A stepper motor pulls tape through a taping machine by a pin wheel, and this shaft joins the two, at up to one turn a second and 1.2 N·m at most. All positions count rearward from the inner face of the rail, beyond which the shaft must not reach, as deep tape pockets pass there: the wheel, bore 12 mm, takes 0 to 25 mm; two ball bearings 12 × 28 × 8 mm take 25 to 33 and 47 to 55 mm; the hub of a coupling with an 8 mm bore takes 92 to 103 mm. At the wheel's rim, within the first 5 mm, a roller presses down with up to 20 N. The track beside it is wiped with alcohol; 150 shafts a year.

Everything on this axis is round and in line, so the shaft is turned and then ground. Stainless 303 machines well and doesn't rust where alcohol strips any oil.

It starts 0.5 mm behind the rail's face and leaves the pockets' way free. The first length is ground to 11.96 mm, so the wheel slides on after the bearings are in place. The 11.96 mm runs right up to the front bearing, at 25 mm: if it ended at 24 mm, the last 0.6 mm of the wheel's bore, which is chamfered 0.4 mm at its rear end, would meet the 12.00 mm meant for the bearings, and the wheel could jam short of the front one. A flat 5 mm from the axis takes the wheel's set screw and carries the torque. From 25 mm on the shaft is 12.00 mm, for the bearings to be pressed on.

There is no shoulder between wheel and bearings. The wheel bears on the front bearing, and a circlip in a groove at 55 mm holds the rear one.

At 90 mm the shaft steps down to 8 mm for the coupling. That is its weakest place: 16 × 1,200 N·mm / (π × 8³) = 12 MPa in torsion, which is low.

The part in build123d (millimetres):

```python
"""Feed shaft. z points rearward, and the rail's inner face lies at z = -6."""

from build123d import *

RUN = 0.04  # taken off a shaft that turns or slides in its bore
FLAT_AT = 5
CLIP_ROOT, CLIP_W = 11.5, 1.1  # circlip groove of a 12 mm shaft, DIN 471
RAIL_W = 25
REAR_Y = -6
RAIL_BACK = REAR_Y + RAIL_W
FEED_D = 12
REAR_BEARING_L = 30
FEED_Y0, FEED_Y1, COUPLING_Y = REAR_Y + 0.5, 97, 86


def block(x0, x1, y0, y1, z0, z1, mode=Mode.ADD):
    with Locations(((x0 + x1) / 2, (y0 + y1) / 2, (z0 + z1) / 2)):
        Box(abs(x1 - x0), abs(y1 - y0), abs(z1 - z0), mode=mode)


def outline(points, plane=Plane.XY):
    """A sketch through the corners; a third number rounds that corner."""
    corners = [p[:2] for p in points]
    turn = sum(a[0] * b[1] - b[0] * a[1] for a, b in zip(corners, corners[1:] + corners[:1]))
    with BuildSketch(plane) as sketch:
        Polygon(*(corners if turn > 0 else corners[::-1]), align=None)
        for x, y, radius in (p for p in points if len(p) == 3):
            fillet(sketch.vertices().sort_by_distance((x, y, 0))[0], radius)
    return sketch.sketch


def stepped(start, *steps, bore=0, ends=(0.5, 0.5)):
    """Half section of a turned piece: from z = start, each step is a diameter and the z where it ends. Both ends are chamfered."""
    points, z = [], start
    for d, end in steps:
        points += [(d / 2, z), (d / 2, end)]
        z = end
    (r0, _), (r1, _), (c0, c1) = points[0], points[-1], ends
    first = [(r0 - c0, start), (r0, start + c0)] if c0 else points[:1]
    last = [(r1, z - c1), (r1 - c1, z)] if c1 else points[-1:]
    return outline([(bore / 2, start), *first, *points[1:-1], *last, (bore / 2, z)], Plane.XZ)


clip = RAIL_BACK + REAR_BEARING_L
with BuildPart() as part:
    revolve(stepped(FEED_Y0, (FEED_D - RUN, RAIL_BACK), (FEED_D, clip), (CLIP_ROOT, clip + CLIP_W), (FEED_D, COUPLING_Y - 2), (8, FEED_Y1)), Axis.Z)
    block(-6, 6, -7, -FLAT_AT, FEED_Y0, RAIL_BACK - 3, Mode.SUBTRACT)

result = part.part
```
